- Turns one leg of a four-wheel-steered mower. A single 08B chain (12.7 mm pitch) links all four legs to a 13-tooth pinion, and a leg must turn 13/24 as fast as the pinion.
- Datum: top face of the leg bearing's inner ring, on the steering axis.
- Chain's middle plane: 12.8 mm up.
- It sits on a slit conical bush, 46 mm across at the datum and widening upward by 4° a side. Two M5 screws on a 62 mm circle draw the bush down, with 5 kN each. Its bore clamps the leg's 40 mm spindle.
- The bush's flange starts 17.3 mm up; the fixed bearing housing ends 2.8 mm up.
- The wheel's angle must be adjustable steplessly.
- If one leg jams, it gets the motor's whole 116 N m.
- Wet, dusty, lightly oiled. 800 a year.

The ratio fixes 24 teeth, 103 mm over the tips. C45 is turned, rim and cone in one chucking so that the teeth run true to the bore, and the teeth are then milled.

The rim is 7 mm thick for 08B chain. Below it a 76 mm hub adds 5 mm, so the cone gets 12 mm of grip. The sprocket lies from 4.3 to 16.3 mm: 1.5 mm above the housing, and 1 mm below the bush's flange, which leaves the screws something to draw.

There is no keyway, since a key would fix the angle. Friction carries the torque. With 10 kN of screw force and a coefficient of 0.12, the cone holds 10,000 × 0.12 × 0.0237 / 0.19 = 150 N m, more than the 116 N m of a jam. The bush holds less on its 40 mm spindle: 10,000 × 0.12 × 0.020 / 0.19 = 126 N m. That is the joint's limit, 9% above a jam.

Two M5 threads in the hub take the bush's screws, with 4 mm of steel left beside the bore.

The model, in CadQuery:

```python
"""Steering sprocket. z = 0 is its underside, 4.3 mm above the brief's datum."""

from math import acos, atan2, cos, degrees, hypot, pi, radians, sin, tan
import cadquery as cq

LEAD = 0.5                        # lead-in chamfer of turned pieces
B3208 = (40, 80, 30.2)
CHAIN_08B = dict(pitch=12.7, roller=8.51, inside=7.75, outside=14.5, high=11.8, tooth=7)
LEG_TEETH = 24
PIVOT_Z = 391
CHAIN_Z = 434


def polar(r, angle, about=(0, 0)):
    return about[0] + r * cos(radians(angle)), about[1] + r * sin(radians(angle))


def turned_by(point, angle):
    return polar(hypot(*point), degrees(atan2(point[1], point[0])) + angle)


def contour(steps, lead=LEAD):
    """(radius, z) along steps of (diameter, end), from z = 0, with a lead-in on each edge that stands out."""
    points, start = [], 0
    for k, (d, end) in enumerate(steps):
        before = d - steps[k - 1][0] if k else 9
        after = d - steps[k + 1][0] if k + 1 < len(steps) else 9
        r = d / 2
        points += [(r - lead, start), (r, start + lead)] if before > 3 * lead else [(r, start)]
        points += [(r, end - lead), (r - lead, end)] if after > 3 * lead else [(r, end)]
        start = end
    return points


def pitch_radius(chain, teeth):
    return chain["pitch"] / 2 / sin(pi / teeth)


def tooth_sizes(chain, teeth):
    """Radii of the pitch circle, the roller seat and the tips."""
    return pitch_radius(chain, teeth), chain["roller"] / 2 + 0.1, pitch_radius(chain, teeth) + 0.35 * chain["roller"]


def sprocket_outline(chain, teeth):
    """Teeth for ISO 606 chain, with a roller seat on +x: each flank is an arc about the next seat."""
    r, seat, tip = tooth_sizes(chain, teeth)
    flank, step = chain["pitch"] - seat, 360 / teeth
    tip_at = step - degrees(acos((r * r + tip * tip - flank * flank) / (2 * r * tip)))
    root, crest = polar(seat, 90 + step / 2, (r, 0)), polar(tip, tip_at)
    about = cq.Vector(*polar(r, step))
    chord_middle = (cq.Vector(*root) + cq.Vector(*crest)) * 0.5
    middle = (about + (chord_middle - about).normalized() * flank).toTuple()[:2]
    flip = lambda p: (p[0], -p[1])
    arcs = [(flip(crest), flip(middle), flip(root)), (flip(root), (r - seat, 0), root), (root, middle, crest), (crest, polar(tip, step / 2), polar(tip, step - tip_at))]
    return cq.Wire.assembleEdges([
        cq.Edge.makeThreePointArc(*(cq.Vector(*turned_by(p, k * step)) for p in arc))
        for k in range(teeth) for arc in arcs
    ])


PIVOT_TOP = PIVOT_Z + B3208[2]
LEG_SPROCKET_L = 12
TAPER = 4
TAPER_SMALL = 46
TAPER_SCREW = 31
LEG_SPROCKET_Z = CHAIN_Z + CHAIN_08B["tooth"] / 2 - LEG_SPROCKET_L


def taper_radius(z):
    return TAPER_SMALL / 2 + (z - PIVOT_TOP) * tan(radians(TAPER))


LEG_SPROCKET = [*contour([(76, CHAIN_Z - CHAIN_08B["tooth"] / 2 - LEG_SPROCKET_Z), (2 * tooth_sizes(CHAIN_08B, LEG_TEETH)[2], LEG_SPROCKET_L)]),
                (taper_radius(LEG_SPROCKET_Z + LEG_SPROCKET_L), LEG_SPROCKET_L), (taper_radius(LEG_SPROCKET_Z), 0)]


def toothed(blank, chain, teeth):
    """A turned blank, its teeth milled."""
    gaps = (
        cq.Workplane("XY")
        .circle(tooth_sizes(chain, teeth)[2] + 5)
        .newObject([sprocket_outline(chain, teeth)])
        .toPending()
        .extrude(40)
    )
    return blank.cut(gaps)


blank = cq.Workplane("XZ").polyline(LEG_SPROCKET).close().revolve(360, (0, 0, 0), (0, 1, 0))

result = (
    toothed(blank, CHAIN_08B, LEG_TEETH)
    .faces(">Z")
    .workplane(origin=(0, 0, 0))
    .pushPoints([(0, TAPER_SCREW), (0, -TAPER_SCREW)])
    .hole(5)
)
```
